On each side of a pool robot an endless toothed track takes the drive from the rear wheel to the front one, and helps the robot over drain covers. It runs on sprockets of 35 and 21 grooves at 12.5 mm pitch, with axles 323.8 mm apart. There is no tensioner. The grooves are 3.3 mm deep, 6.8 mm wide at the mouth and 4.2 mm at the bottom, and their lands lie 1 mm inside the pitch line.

Measured outward from the wheels' inner faces, there is room from 2.5 to 27 mm. The tyres beside it have radii of 80 and 48 mm, and on a flat floor only they may touch. The track passes about 17 N at most, when the robot drives on a dry deck. It is fitted by hand over the wheels and works in chlorinated water and grit. Make 40,000 a year.

The way round both sprockets is 80 pitches, 1,000 mm. Without a tensioner the tension must come from the track itself, so it is moulded 7.5 mm short. Its thinnest section is 2.5 × 23 = 57.5 mm². At 0.75% stretch and a modulus of about 23 MPa, that gives 10 N in each run. A pull of 17 N takes 8.5 N from the slack run, and just leaves it tight while the track is new. TPU relaxes under lasting stretch: once 15% of the tension is gone, that run hangs loose at the full pull, so a track aged in warm water must still be tried for jumping teeth.

Those 10 N need every pitch to be short alike. Taken out of the two bends alone, the 7.5 mm bring the pitch there down to 12.29 and 12.14 mm, and leave the straight runs at 12.5 mm. When these lie between the sprockets, the teeth's play of 0.6 mm at each end lets a run stretch by only 1.2 mm, for about 5 N, and 17 N leaves one run slack. So the teeth are spaced evenly, at 992.5 / 80 = 12.41 mm, along a pitch line that is drawn 1.2 mm inside its way round the sprockets.

TPU stretches over the wheels, resists wear, and can be moulded endless in one shot, without a splice.

The 80 teeth are 3 mm high and taper from 5.6 to 3.2 mm, so they enter the grooves with about 0.6 mm at each side. Every second pitch carries a lug 3.3 mm high. The lugs reach 4.8 mm outside the pitch line: 5.6 mm off a flat floor at the rear and 1.4 mm at the front. They touch only what rises above the floor. The width of 23 mm leaves 1.5 mm of side play.

The model, in build123d:

```python
"""Track. Drawn as it is moulded, a little inside its way round the sprockets: it is stretched on."""

import math
from build123d import *

TRACK_PITCH, TRACK_TEETH, REAR_TEETH, FRONT_TEETH = 12.5, 80, 35, 21
TRACK_FROM, TRACK_W = 3, 23
TRACK_LAND, TRACK_BACK, TRACK_TOOTH, TRACK_LUG = 1.0, 1.5, 3.0, 3.3  # inside and outside the pitch line; heights of tooth and lug
TRACK_SHORT = 7.5  # moulded so much short of its way round the sprockets, spread evenly over its pitches, for about 10 N of tension
REAR_PITCH_R, FRONT_PITCH_R = (n * TRACK_PITCH / math.tau for n in (REAR_TEETH, FRONT_TEETH))


def belt_centres(length, big, small):
    """The distance between two pulleys of these pitch radii in a belt of that length."""
    rest = length - math.pi * (big + small)
    return (rest + math.sqrt(rest ** 2 - 8 * (big - small) ** 2)) / 4


WHEELBASE = belt_centres(TRACK_PITCH * TRACK_TEETH, REAR_PITCH_R, FRONT_PITCH_R)


def on_belt(s, h, big, small, centres):
    """The point s along a belt and h outside its pitch line. The large pulley is at the origin, the small one toward -x, and s starts at +x."""
    lean = math.asin((big - small) / centres)
    wrap, run = big * (math.pi / 2 + lean), centres * math.cos(lean)
    half = wrap + run + small * (math.pi / 2 - lean)
    s = (s + half) % (2 * half) - half
    side, s = math.copysign(1, s), abs(s)
    turn = min(s, wrap) / big + max(s - wrap - run, 0) / small
    slid = min(max(s - wrap, 0) / run, 1)
    r = big + (small - big) * slid + h
    return r * math.cos(turn) - centres * slid, side * r * math.sin(turn)


# the moulded pitch line lies so far inside the stretched one; s is counted on the stretched one, and every pitch is shortened alike
inside, even = TRACK_SHORT / math.tau, 1 - TRACK_SHORT / (TRACK_PITCH * TRACK_TEETH)
at = lambda s, h: on_belt(s * even, h, REAR_PITCH_R - inside, FRONT_PITCH_R - inside, WHEELBASE)
tooth = ((-2.8, 0), (-1.6, TRACK_TOOTH), (1.6, TRACK_TOOTH), (2.8, 0), (TRACK_PITCH / 2, 0))
lug = ((-4.5, 0), (-2.5, TRACK_LUG), (2.5, TRACK_LUG), (4.5, 0), (TRACK_PITCH * 0.8, 0), (TRACK_PITCH * 1.2, 0))
with BuildPart() as track:
    with BuildSketch(Plane.XY.offset(TRACK_FROM)):
        Polygon(*[at(2 * k * TRACK_PITCH + u, TRACK_BACK + h) for k in range(TRACK_TEETH // 2) for u, h in lug], align=None)
        Polygon(*[at(k * TRACK_PITCH + u, -TRACK_LAND - h) for k in range(TRACK_TEETH) for u, h in tooth], align=None, mode=Mode.SUBTRACT)
    extrude(amount=TRACK_W)

result = track.part
```
